We need the middle body section of an electric actuator. It joins two heads, holds the motor's stator and sheds its heat.

Measured from the front end:
- Front head: spigot 76.96 mm, 7 mm long.
- Bearing sleeve: 76.92 mm outside, from 7.5 to 36 mm, bonded in.
- Stator with potting: 75.94 mm outside, from 36 to 194 mm, bonded in from the rear.
- Rear head: spigot 76.96 mm, 8 mm long, its seam at 227 mm.

Each spigot carries an O-ring of 1.5 mm cord. Four M6 tie bolts run the full length, 35 mm each way from the centre lines, and clamp the heads with about 23 kN. The heads are 83 mm square with 6 mm corners; stay within them. The motor's air gap is 0.5 mm, so the seats must be in line. It is hosed down daily. 400 a year.

A constant section with four long bolt passages suits an extrusion. In 6063-T6 it also conducts the stator's heat well. The outside is 82.4 mm square, so the heads stand 0.3 mm proud.

Each corner has a void whose outer corner follows the bolt with 0.3 mm to spare. Drilling 227 mm deep is avoided, and a 2 mm wall remains between void and pilot bore.

The bore is extruded at 75 mm and opened to 77 mm for the pilots and 76 mm for the stator. The smaller stator seat lets the stator pass the rear pilot freely, and a 2 mm cone leads it in. Pilots and seat are bored in one holding to keep the air gap even. Both mouths flare by 0.5 mm over 1.5 mm, so the O-rings aren't cut.

At the flared mouths, the weakest section, the clamp gives about 23,000 / 1,190 = 19 MPa.

CAD program (CadQuery, mm):

```python
"""Main tube, built back from its front end at z = 0 to its rear end at z = -227."""

import math
import cadquery as cq

SEAL_RAMP_L, SEAL_RAMP = 1.5, 0.5  # the lead-in of 18 degrees that an O-ring passes
CLEAR = {3: 3.4, 6: 6.6, 8: 9}
BODY = 83
BODY_R = 6
FRONT_L = 29
TUBE_L = 227
X_TUBE = -FRONT_L  # the tube's front end; X_TUBE and X_SLEEVE count from the front head's front face
TUBE_W = 82.4
STATOR_D = 76
TUBE_PILOT = 77
TUBE_VOID_D = 81  # inner wall of the four corner voids
TUBE_VOID_R = 1.6
SPIGOT_L = 8
TIE_AT = 35
X_SLEEVE = -65  # rear face of the floating bearing's sleeve


def ramp(d, z):
    """The mouth of a bore at its rear end, with the lead-in for an O-ring."""
    return [(d + 2 * SEAL_RAMP, z), (d, z + SEAL_RAMP_L)]


def front_ramp(d, z):
    return [(d, z - SEAL_RAMP_L), (d + 2 * SEAL_RAMP, z)]


STATOR_LEAD_IN = 2
STATOR_SEAT = (SPIGOT_L + 1 + STATOR_LEAD_IN - TUBE_L, X_SLEEVE - X_TUBE)
TUBE_BORE = [*ramp(TUBE_PILOT, -TUBE_L), (TUBE_PILOT, STATOR_SEAT[0] - STATOR_LEAD_IN), (STATOR_D, STATOR_SEAT[0]), (STATOR_D, STATOR_SEAT[1]), (TUBE_PILOT, STATOR_SEAT[1]),
             *front_ramp(TUBE_PILOT, 0)]


def revolved(points):
    """The solid between an outline, given as (diameter, z), and the Z axis."""
    line = [(d / 2, z) for d, z in points]
    return (
        cq.Workplane("XZ")
        .polyline([(0, line[0][1]), *line, (0, line[-1][1])])
        .close()
        .revolve(360, (0, 0, 0), (0, 1, 0))
    )


def tube_voids():
    """A void in each corner that guides a tie bolt."""
    inside = 2 * TIE_AT + CLEAR[6]
    return (
        cq.Workplane("XY")
        .rect(inside, inside)
        .extrude(-TUBE_L)
        .edges("|Z")
        .fillet(CLEAR[6] / 2)
        .cut(cq.Workplane("XY").circle(TUBE_VOID_D / 2).extrude(-TUBE_L))
        .edges("|Z")
        .filter(lambda e: math.hypot(e.Center().x, e.Center().y) < TUBE_VOID_D / 2 + 0.1)
        .fillet(TUBE_VOID_R)
    )


tube = (
    cq.Workplane("XY")
    .rect(TUBE_W, TUBE_W)
    .extrude(-TUBE_L)
    .edges("|Z")
    .fillet(BODY_R - (BODY - TUBE_W) / 2)
    .cut(tube_voids())
    .cut(revolved(TUBE_BORE))
)

result = tube
```
